At the back of a servo motor, one piece closes the housing, supports the rear bearing and carries the encoder and its sealed cover. All heights are from the motor's mounting face: the housing, 130 mm square with hollowed corners and grooves 5 mm deep along its sides, ends at 94 with a 125 mm bore, 5.5 mm deep and sealed by an O-ring of 1.5 mm cord, and M6 threads at (38.5, -57) from the axis and at quarter turns, seen from behind with X toward the connectors; the bearing, 47 across, lies from 84 to 98 with a wave spring behind it that needs 2.5 mm and gives 155 N; a connection board, 117 mm across with a 68 mm bore, ends at 89.6 and its pins at 91, and its leads arch to about 96 on the connector side. The encoder plate sits at 107 on two M3 screws on a 53 circle, on the Y axis, round a 14 mm shaft neck, and the cover has a 63.4 mm bore, a boss on the connector side that is 42 mm wide at its foot and reaches 49 mm from the axis, four M4 screws on an 83 circle at 45 degrees to X and Y, and a 2 mm gasket to be squeezed to 1.6. The bearing brings 275 N across, the steel shaft and aluminium housing warm by 60 K, and 20,000 are built a year.

The shaft and housing differ by about 0.05 mm in growth over the 78 mm or so between bearings, so this bearing must slide. Its seat is 47.02 mm and ends at 100.5, which leaves the spring its 2.5 mm.

A380 is die cast, since hub, ribs and screw bosses come from one die. Both sides are then turned, so that the spigot, bearing seat and encoder face run true.

The hub is 56 mm across at its end and passes inside the board's 68 mm bore. Seven ribs stiffen the web; the eighth place is left free for the leads.

Four pads at 105.1 carry the cover, and the gasket's seat is milled at 103.5. The difference sets the gasket's 1.6 mm, whatever the screws' torque. The M4 holes end inside their bosses, so they cannot leak.

The part in build123d (millimetres):

```python
"""Rear shield."""

from functools import cache
from math import cos, radians, sin, tan
from build123d import *

FRAME = 130
SIDE_W, SIDE_R, HOLLOW_R = 87, 4, 7.5  # a side between the hollowed corners
REAR_JOINT = 94
REAR_FACE = 104
TIE_AT = (38.5, -57)  # one of the four shield screws; the others lie a quarter turn on
TIE_SINK_D = 11.5
TIE_SEAT = 100
TIE_SEAT_R = 10
TIE_SHOULDER_R = 3
GROOVE_DEPTH = 5
STOCK = 0.6
DRAFT = 1.5
CORE_DRAFT = 2.5
CAST_R = 1.5
CHAMFER = 0.5
TAP_DRILL = {3: 2.5, 4: 3.3, 6: 5}
CLEAR = {3: 3.4, 4: 4.5, 6: 6.6}
GASKET_SET = 1.6
SPIGOT_D, ROOM_D = 125, 120  # the spigot is cut to k7 for the housing's H7 bore; the room inside it takes the connection board
RIB_T = 3
POCKET_WALL = 2.5
POCKET_R = 1.4
POCKET_ANGLE = 27
ORING_GROOVE_W = 2
ORING_GROOVE_DEPTH = 1.1
REAR_ORING_Z = 91.4
REAR_SPIGOT_Z = 89
REAR_WEB = 100.5
REAR_HUB_D = 56
REGISTER_D, REGISTER_Z, RECESS_D, RECESS_Z, REAR_THROAT_D = 63, 107, 44, 104.5, 16  # the encoder's spring plate stands on the register
CAP_SCREW_CIRCLE, CAP_THREAD, CAP_DRILL, CAP_BOSS_Z, CAP_PAD_D = 83, 8.8, 10.3, 92.5, 8
CAP_SEAT_Z = 103.5
CAP_SEAT_BORE = 63.6
CAP_SEAT_D = 74.4
CAP_SEAT_R = 3
REAR_BEARING, REAR_BEARING_Z = (20, 47, 14, 28.6), 84  # 6204
REAR_SEAT_PLAY = 0.02
CORE_Z = 31
SHEET_T = 0.5
SHEETS = 96
CORE_L = SHEET_T * SHEETS
CORE_END = CORE_Z + CORE_L
STUB_END = 120
ENCODER_SCREW_CIRCLE = 53
ENCODER_THREAD = 6
ENCODER_DRILL = 6.8
CAP_Z = CAP_SEAT_Z + GASKET_SET
BOSS_X = 49
BOSS_W = 40


def polar(r, angle):
    return r * cos(radians(angle)), r * sin(radians(angle))


def turned(point, angle):
    x, y = point[:2]
    c, s = polar(1, angle)
    return (x * c - y * s, x * s + y * c, *point[2:])


def circle_of(d, count, first=0):
    return [polar(d / 2, first + 360 * k / count) for k in range(count)]


def lean(height, angle):
    return height * tan(radians(angle))


TIES = [turned(TIE_AT, 90 * k) for k in range(4)]
CAP_SCREWS = circle_of(CAP_SCREW_CIRCLE, 4, 45)
ENCODER_SCREWS = circle_of(ENCODER_SCREW_CIRCLE, 2, 90)


def outline(points, plane=Plane.XY):
    """A polygon; a third number rounds that corner."""
    area = sum(a[0] * b[1] - b[0] * a[1] for a, b in zip(points, [*points[1:], points[0]]))
    with BuildSketch(plane) as sketch:
        Polygon(*[p[:2] for p in (points if area > 0 else points[::-1])], align=None)
        for x, y, r in (p for p in points if len(p) > 2):
            fillet(sketch.vertices().sort_by_distance((x, y, 0))[0], r)
    return sketch.sketch


def half_section(points):
    """A profile of (radius, z) to revolve."""
    return outline(points, Plane.XZ)


def disc(d, z, places=((0, 0),), plane=Plane.XY):
    with BuildSketch(plane.offset(z)) as sketch:
        with Locations(*places):
            Circle(d / 2)
    return sketch.sketch


def drilled(plane, places, d, depth):
    """Holes that go in behind the plane."""
    extrude(disc(d, 0, places, plane), -depth, mode=Mode.SUBTRACT)


def tapped(plane, places, size, thread, depth):
    drilled(plane, places, TAP_DRILL[size], depth)
    drilled(plane, places, size, thread)


def cone(x, y, z0, z1, d0, d1, mode=Mode.ADD):
    """A drafted boss or cored hole, d0 across at z0 and d1 at z1."""
    if z1 < z0:
        z0, z1, d0, d1 = z1, z0, d1, d0
    with Locations((x, y, z0)):
        Cone(d0 / 2, d1 / 2, z1 - z0, align=(Align.CENTER, Align.CENTER, Align.MIN), mode=mode)


def frame_outline(z):
    """The square with its corners hollowed for the mounting bolts."""
    a, b = FRAME / 2, SIDE_W / 2
    corner = [(a, b, SIDE_R), (b, b, HOLLOW_R), (b, a, SIDE_R)]
    return outline([turned(p, 90 * k) for k in range(4) for p in corner], Plane.XY.offset(z))


def ear_pockets(z):
    """Triangles that core out a shield's ears from the joint face, between its spigot and the housing's grooves."""
    r, x, (c, s) = SPIGOT_D / 2 + 0.8, FRAME / 2 - GROOVE_DEPTH - 0.1, polar(1, POCKET_ANGLE)
    triangles = [[(x, way * (r - x * c) / s, POCKET_R), (x, way * y, POCKET_R), ((r - y * s) / c, way * y, POCKET_R)]
                 for way, y in ((-1, SIDE_W / 2 - POCKET_WALL), (1, TIE_AT[0] - TIE_SINK_D / 2 - 1.2))]
    return [outline([turned(p, 90 * k) for p in triangle], Plane.XY.offset(z)) for triangle in triangles for k in range(4)]


def rib(angle, r0, r1, root, tip):
    """A drafted radial rib between two heights."""
    slim = RIB_T / 2 - lean(abs(tip - root), DRAFT)
    across = Plane((*polar(r0, angle), 0), x_dir=(*polar(1, angle + 90), 0), z_dir=(*polar(1, angle), 0))
    extrude(outline([(-RIB_T / 2, root), (RIB_T / 2, root), (slim, tip, 0.6), (-slim, tip, 0.6)], across), r1 - r0)


def oring_groove(z):
    r = SPIGOT_D / 2
    floor = r - ORING_GROOVE_DEPTH
    return [(r, z - ORING_GROOVE_W / 2), (floor, z - ORING_GROOVE_W / 2), (floor, z + ORING_GROOVE_W / 2), (r, z + ORING_GROOVE_W / 2)]


@cache
def rear_casting():
    """The rear shield as it leaves the die."""
    joint, lip, hub_top, top = REAR_JOINT - STOCK, REAR_SPIGOT_Z - STOCK, REAR_BEARING_Z - STOCK, REGISTER_Z + STOCK
    room, hub, seat = ROOM_D / 2, REAR_HUB_D / 2, REAR_BEARING[1] / 2
    with BuildPart() as part:
        extrude(frame_outline(joint), REAR_FACE - joint, taper=DRAFT)
        # Lowered seats for the shield screws
        (x, y), far = TIE_AT, FRAME * 0.6
        seat_outline = [(x - TIE_SEAT_R, y + TIE_SEAT_R, TIE_SEAT_R), (x - TIE_SEAT_R, -far), (far, -far), (far, y + TIE_SEAT_R)]
        for k in range(4):
            extrude(outline([turned(p, 90 * k) for p in seat_outline], Plane.XY.offset(REAR_FACE)), TIE_SEAT - REAR_FACE, taper=25, mode=Mode.SUBTRACT)
        for z, r in ((REAR_FACE, TIE_SHOULDER_R), (TIE_SEAT, CAST_R)):
            slopes = [f for f in part.faces() if abs(f.normal_at().Z - sin(radians(25))) < 0.01]
            fillet([e for f in slopes for e in f.edges() if abs(e.center().Z - z) < 1e-4], r)
        cone(0, 0, joint, lip, SPIGOT_D + 1.4, SPIGOT_D + 0.8)
        cone(0, 0, REAR_FACE, top, REGISTER_D, REGISTER_D - 0.2)
        cone(0, 0, top, RECESS_Z, RECESS_D, RECESS_D - 1, Mode.SUBTRACT)
        # Room for the connection ring, and the bearing's hub in it
        deep = lean(REAR_WEB - lip, CORE_DRAFT)
        revolve(half_section([(0, lip), (room, lip), (room - deep, REAR_WEB, 3.5), (0, REAR_WEB)]), Axis.Z, mode=Mode.SUBTRACT)
        revolve(half_section([(0, hub_top), (hub, hub_top), (hub + 0.8, REAR_WEB, CAST_R), (hub + 4, REAR_WEB), (hub + 4, REAR_WEB + 1), (0, REAR_WEB + 1)]), Axis.Z)
        for k in range(1, 8):  # none where the phase leads arch
            rib(45 * k, hub - 1, room + 1, REAR_WEB + 1, REAR_JOINT)
        for x, y in CAP_SCREWS:
            cone(x, y, REAR_WEB + 1, CAP_BOSS_Z, 9.5, 8.5)
            cone(x, y, REAR_FACE, CAP_Z + STOCK, CAP_PAD_D, CAP_PAD_D - 0.2)  # the cap seats on these pads, which set its gasket's squeeze and earth it
            cone(x, y, CAP_Z + STOCK, CAP_Z + STOCK - CAP_THREAD, TAP_DRILL[4] - 0.2, TAP_DRILL[4] - 0.8, Mode.SUBTRACT)
        revolve(half_section([(0, hub_top), (seat - 0.3, hub_top), (seat - 1, REAR_WEB - STOCK, 0.8), (REAR_THROAT_D / 2 - 0.3, REAR_WEB - STOCK), (REAR_THROAT_D / 2 - 0.8, top), (0, top)]), Axis.Z, mode=Mode.SUBTRACT)
        for x, y in TIES:
            cone(x, y, TIE_SEAT, joint, CLEAR[6] - 0.5, CLEAR[6] - 1.4, Mode.SUBTRACT)
        for pocket in ear_pockets(joint):
            extrude(-pocket.face(), TIE_SEAT - POCKET_WALL + 0.5 - joint, dir=(0, 0, 1), taper=CORE_DRAFT, mode=Mode.SUBTRACT)
    return part.part


def rear_spigot_path():
    r = SPIGOT_D / 2
    return [(FRAME * 0.7, REAR_JOINT), (r, REAR_JOINT), (r, REAR_SPIGOT_Z + 0.7), (r - 0.4, REAR_SPIGOT_Z)]


def rear_seat_path():
    """The outer ring slides in this bore against the wave spring."""
    seat = (REAR_BEARING[1] + REAR_SEAT_PLAY) / 2
    return [(REAR_HUB_D / 2 + 2, REAR_BEARING_Z), (seat + CHAMFER, REAR_BEARING_Z), (seat, REAR_BEARING_Z + CHAMFER), (seat, REAR_WEB), (REAR_THROAT_D / 2, REAR_WEB)]


def rear_register_path():
    """The face for the encoder's spring plate, and the lead-in of the cap's register."""
    r = REGISTER_D / 2
    return [(REAR_THROAT_D / 2, REGISTER_Z), (r - CHAMFER, REGISTER_Z), (r + CHAMFER, REGISTER_Z - 2 * CHAMFER)]


def cap_seat_outline(z, play=0):
    """Round the register and under the cap's boss, inside the four pads."""
    with BuildSketch(Plane.XY.offset(z)) as sketch:
        Circle(CAP_SEAT_D / 2 - play)
        RectangleRounded(BOSS_X - play, BOSS_W + 2 - 2 * play, CAP_SEAT_R, align=(Align.MIN, Align.CENTER))
        Circle(CAP_SEAT_BORE / 2 + play, mode=Mode.SUBTRACT)
    return sketch.sketch


seat, register, far = rear_seat_path(), rear_register_path(), FRAME * 0.7
with BuildPart() as part:
    add(rear_casting())
    revolve(half_section([(0, CORE_END), (far, CORE_END), *rear_spigot_path(), (ROOM_D / 2 - 2, REAR_SPIGOT_Z), (ROOM_D / 2 - 2, REAR_BEARING_Z), *seat[1:], *register,
                          (register[-1][0], STUB_END), (0, STUB_END)]), Axis.Z, mode=Mode.SUBTRACT)
    revolve(half_section(oring_groove(REAR_ORING_Z)), Axis.Z, mode=Mode.SUBTRACT)
    extrude(cap_seat_outline(CAP_SEAT_Z), REAR_FACE - CAP_SEAT_Z, mode=Mode.SUBTRACT)
    extrude(disc(CAP_PAD_D + 2, CAP_Z, CAP_SCREWS), STOCK, mode=Mode.SUBTRACT)  # the pads are spot-faced with the seat
    drilled(Plane.XY.offset(TIE_SEAT), TIES, CLEAR[6], TIE_SEAT - REAR_JOINT)
    tapped(Plane.XY.offset(CAP_Z), CAP_SCREWS, 4, CAP_THREAD, CAP_DRILL)
    tapped(Plane.XY.offset(REGISTER_Z), ENCODER_SCREWS, 3, ENCODER_THREAD, ENCODER_DRILL)

result = part.part
```
